This is the base of a camera mast on a robot's deck. A square aluminium tube, 80 mm wide with a 4 mm wall, is welded upright onto it and holds the mast. The deck below has four M8 threads on a 96 mm square, centred on the mast, and a 30 mm hole in the middle through which the camera's cables come up. Someone may pull at the mast's top with 100 N, 0.92 m above the deck, from any side. It sits under a cover but can get damp. Thirty a year.

A flat plate with five holes is a laser job, and 6061 welds to the aluminium tube. It is powder-coated after welding.

The pull makes 100 × 0.92 = 92 N m at the deck. It is worst along a diagonal, where a single screw, 136 mm from the opposite one, holds it with about 680 N. That screw stands 11.3 mm outside the tube's corner, where the plate is 57 mm wide across the diagonal, so 680 × 11.3 / 600 mm³ gives 13 MPa in a plate 8 mm thick. Beside a weld, 6061 still bears about 100 MPa.

The plate is 120 mm square. Its 9 mm screw holes lie in the corners, where a 13 mm screw head clears the tube and its weld, with 7.5 mm of metal left to the edges. The corners are rounded by 10 mm. The middle has a 30 mm hole over the deck's own.

The model, in FreeCAD:

```python
"""Mast plate."""

import FreeCAD as App
import Part
from FreeCAD import Vector


class MAST:
    """A group of named sizes."""

    plate = 120
    plate_t = 8
    bolts = 96


CLEAR = {2.5: 2.9, 3: 3.4, 4: 4.5, 5: 5.5, 6: 6.6, 8: 9, 10: 11}
DOWN = Vector(0, 0, -1)


def grid(px, py, z=0):
    """Two or four places about the middle."""
    return [Vector(x, y, z) for x in sorted({-px / 2, px / 2}) for y in sorted({-py / 2, py / 2})]


def drill(shape, places, d, depth):
    return shape.cut([Part.makeCylinder(d / 2, depth, p, DOWN) for p in places])


def plate(size, corner, places, d):
    box = Part.makeBox(size[0], size[1], size[2], Vector(-size[0] / 2, -size[1] / 2, 0))
    uprights = [e for e in box.Edges if e.BoundBox.ZLength > size[2] / 2]
    return drill(box.makeFillet(corner, uprights), places, d, size[2])


part = plate((MAST.plate, MAST.plate, MAST.plate_t), 10, grid(MAST.bolts, MAST.bolts, MAST.plate_t), CLEAR[8])
part = drill(part, [Vector(0, 0, MAST.plate_t)], 30, MAST.plate_t)

result = part
Part.show(result)
```
